- Holds a heat filter in a xenon lamp's beam, between the lamp and a turning dimmer disc.
- Datum: the light port's axis, and the wall that the port is in.
- Filter: glass, 20 across, 1.1 thick, square to the axis. An 18 mm beam must pass.
- Dimmer disc: 62 across, its axis 20 to the left of the port's and 13 below. Disc and screw heads reach 10.5 from the wall.
- Lamp front: 20.5 from the wall. It swings past when lamps are changed.
- Wall: 1.5 mm sheet, with two 3.4 mm holes 28 right of the port, 9 above and below its axis.
- The glass warms and must not be clamped hard; it gets replaced now and then.
- 400 a year.

The holder has to reach over the disc's edge into a gap of 10 mm between screw heads and lamp. An L does it: a foot 10 mm wide beside the disc, and a 3 mm plate that stands 13 mm off the wall. This leaves 2.5 mm to the disc's screws. The disc's edge passes 12 mm from the foot.

Bent sheet would be cheaper but has no depth for a seat. Milled from 6061 bar, the plate gets a recess of 20.2 mm, as deep as the glass, round an 18 mm opening. The glass drops in from the lamp's side with 0.1 mm of room all round. Two M3 threads, 12.6 mm above and below the axis, take screws with soft washers that lap just over its edge. The glass comes out with a hexagon key.

The foot has two M3 threads, 9 mm deep, for screws through the wall.

The model, in FreeCAD:

```python
"""Filter holder. Stands on the lamp wall beside the dimmer disc, and reaches round it into the beam.
The origin lies off the part: the port's axis is at y = -12, z = 109, and the wall's face toward the lamp at x = -57.5.
x points from the lamp to the wall, y to the left as seen from the lamp, z up."""

import FreeCAD as App
import Part
from FreeCAD import Vector

X = Vector(1, 0, 0)
SIDES = (1, -1)
PITCH = {2: 0.4, 3: 0.5, 4: 0.7, 5: 0.8, 6: 1, 8: 1.25, 10: 1.5, 12: 1.75, 16: 2}
block_back = -56
lamp_sheet_t = 1.5
turret_spot, lamp_circle = (-12, 84), 25
port_spot = (turret_spot[0], turret_spot[1] + lamp_circle)
filter_x = -73.5
filter_d = 20
filter_t = 1.1
holder_t, holder_half, holder_foot = 3, 17, (-45, -35)
filter_screws = [(port_spot[0], port_spot[1] + s * 12.6) for s in SIDES]  # their washers lap over the glass
holder_screws = [(sum(holder_foot) / 2, port_spot[1] + s * 9) for s in SIDES]


def block(x0, x1, y0, y1, z0, z1):
    return Part.makeBox(x1 - x0, y1 - y0, z1 - z0, Vector(x0, y0, z0))


def round_corners(shape, y, radius):
    """Rounds the edges along x that lie at that y."""
    x = shape.BoundBox.Center.x
    edges = [e for e in shape.Edges
             if abs(e.CenterOfMass.x - x) < 0.01 and abs(e.CenterOfMass.y - y) < 0.01]
    return shape.makeFillet(radius, edges)


def hole(d, start, way, depth):
    """A plain hole."""
    return Part.makeCylinder(d / 2, depth, start, way)


def tapped(size, start, way, depth):
    """A blind thread, its core drilled three pitches deeper."""
    pitch = PITCH[size]
    core = round(size - pitch + 0.001, 1)
    core_depth = depth + 3 * pitch
    return [
        hole(size, start, way, depth),
        hole(core, start, way, core_depth),
        Part.makeCone(core / 2, 0, core * 0.3, start + way * core_depth, way),
    ]


(y, z), wall = port_spot, block_back - lamp_sheet_t
low, high = z - holder_half, z + holder_half

holder = block(filter_x, wall, holder_foot[0], y + holder_half, low, high)
holder = round_corners(holder, holder_foot[0], 2)
holder = round_corners(holder, y + holder_half, 12)
holder = holder.cut(block(filter_x + holder_t, wall, holder_foot[1], y + holder_half, low, high))

holes = [
    hole(filter_d - 2, Vector(filter_x, y, z), X, holder_t),
    hole(filter_d + 0.2, Vector(filter_x, y, z), X, filter_t),
]
for spot in filter_screws:
    holes.append(hole(3, Vector(filter_x, *spot), X, holder_t))
for spot in holder_screws:
    holes += tapped(3, Vector(wall, *spot), Vector(-1, 0, 0), 9)
for tool in holes:
    holder = holder.cut(tool)

result = holder.removeSplitter()
Part.show(result)
```
